A toothed belt (pitch 2, 9 wide, 1.39 thick including its 0.75 teeth) pulls a print head along its beam. The belt lies in a grooved lane in the side of a clamp block. Something must close that lane, so that the teeth can't climb out of their grooves.

Measured on the block's side face, from its middle and from the beam's top:
- face: 32 long, from 2 to 24 high;
- belt lane: 4.8 to 14.2 high, full length, 1.25 deep beside the teeth's grooves;
- two M3 threads, 6 to each side of the middle, at 19 high;
- a bracket lies on the block's top, at 24, and must seat on the block alone.

The belt pulls with up to 85 N, both ways. There are 11 mm free in front of the face. The piece comes off whenever the belt is changed. 120 are needed a year, two for each machine.

The grooves take the belt's pull; this piece only has to keep the belt in them. The belt's back is 1.39 - 0.75 = 0.64 mm thick and the lane 1.25 mm deep, so under a flat plate it has 0.61 mm of play. Of the teeth's 0.75 mm, that leaves only 0.14 mm in the grooves, and their tips are round, so under 85 N they can ride up and slip. A flat plate alone doesn't hold the belt. So this one has a strip of 0.6 mm stainless, 32 x 9 mm, spot-welded to the side that faces the belt, from 5 to 14 mm high. It enters the lane with 0.2 mm to spare above and below, and the piece comes off forward by those 0.6 mm before it can be lifted away. The strip takes up all but 0.01 mm of the play and so keeps the teeth down; their grip under 85 N is still to be tested.

Both screws sit above the lane, so the plate reaches down past the belt as a short lever. I use 2 mm stainless 304, which is stiff enough at this reach and needs no coating that a belt could rub off.

It covers the face's full 32 mm length, so all the grooves stay closed. Its height is 21.5 mm, from the block's lower edge to 0.5 mm below its top, which keeps it clear of the bracket. Two 3.4 mm holes pass the M3 screws.

The blank is laser-cut flat, with 2 mm corners, and so is the strip, with square ones. Both are tumbled before they are welded, so that no burr cuts the belt.

The model, in build123d, with the strip as one solid with the plate:

```python
"""Belt keeper."""

import math
from functools import cache
from build123d import *

TEETH = 20
BELT_PITCH = 2
PULLEY_R = (TEETH * BELT_PITCH / math.pi - 0.51) / 2  # GT2
BELT_W = 9
IDLER_BELT = 9.5  # middle of the belt from the beam's top
BELT_GRIP = 1.25
BEAM = 40
BEAM_Z = 50
BEAM_TOP = BEAM_Z + BEAM / 2
X_LANE = 10
BRACKET_Z = (94, 97)
X_CLAMP_L, X_CLAMP_Z, KEEPER_T = 32, (2, BRACKET_Z[0] - BEAM_TOP), 2
X_CLAMP_Y = (-X_LANE - PULLEY_R - BELT_GRIP, -7)  # from the beam's middle
KEEPER_HOLES = [(x, 19) for x in (-6, 6)]
KEEPER_STRIP_T = 0.6  # fills the lane behind the belt
CLEAR = {2: 2.4, 3: 3.4, 4: 4.5, 5: 5.5, 6: 6.6, 8: 9, 10: 11}
X, Y, Z = Vector(1, 0, 0), Vector(0, 1, 0), Vector(0, 0, 1)
AXES = {"x": X, "y": Y, "z": Z}
CUT = Mode.SUBTRACT


def raise_sketch(axis, sketch, span, mode=Mode.ADD):
    """Extrudes a sketch along an axis, between two levels."""
    plane = {"x": Plane.YZ.offset(min(span)), "y": Plane.XZ.offset(-min(span)), "z": Plane.XY.offset(min(span))}[axis]
    extrude(plane.location * sketch, amount=max(span) - min(span), dir=AXES[axis], mode=mode)


def pad(axis, size, r, places, span, mode=Mode.ADD):
    """Rectangles with round corners."""
    with BuildSketch(mode=Mode.PRIVATE) as outline:
        with Locations(*places):
            RectangleRounded(*size, r) if r else Rectangle(*size)
    raise_sketch(axis, outline.sketch, span, mode)


def rod(axis, d, places, span, mode=Mode.ADD):
    with BuildSketch(mode=Mode.PRIVATE) as outline:
        with Locations(*places):
            Circle(d / 2)
    raise_sketch(axis, outline.sketch, span, mode)


def drill(axis, d, places, span):
    rod(axis, d, places, span, CUT)


@cache
def make_belt_keeper():
    span = (X_CLAMP_Y[0] - KEEPER_T, X_CLAMP_Y[0])
    with BuildPart() as keeper:
        pad("y", (X_CLAMP_L, X_CLAMP_Z[1] - X_CLAMP_Z[0] - 0.5), 2, [(0, sum(X_CLAMP_Z) / 2 - 0.25)], span)
        pad("y", (X_CLAMP_L, BELT_W), 0, [(0, IDLER_BELT)], (span[1], span[1] + KEEPER_STRIP_T))  # spot-welded strip, keeps the teeth down
        drill("y", CLEAR[3], KEEPER_HOLES, span)
    return keeper.part


result = make_belt_keeper()
```
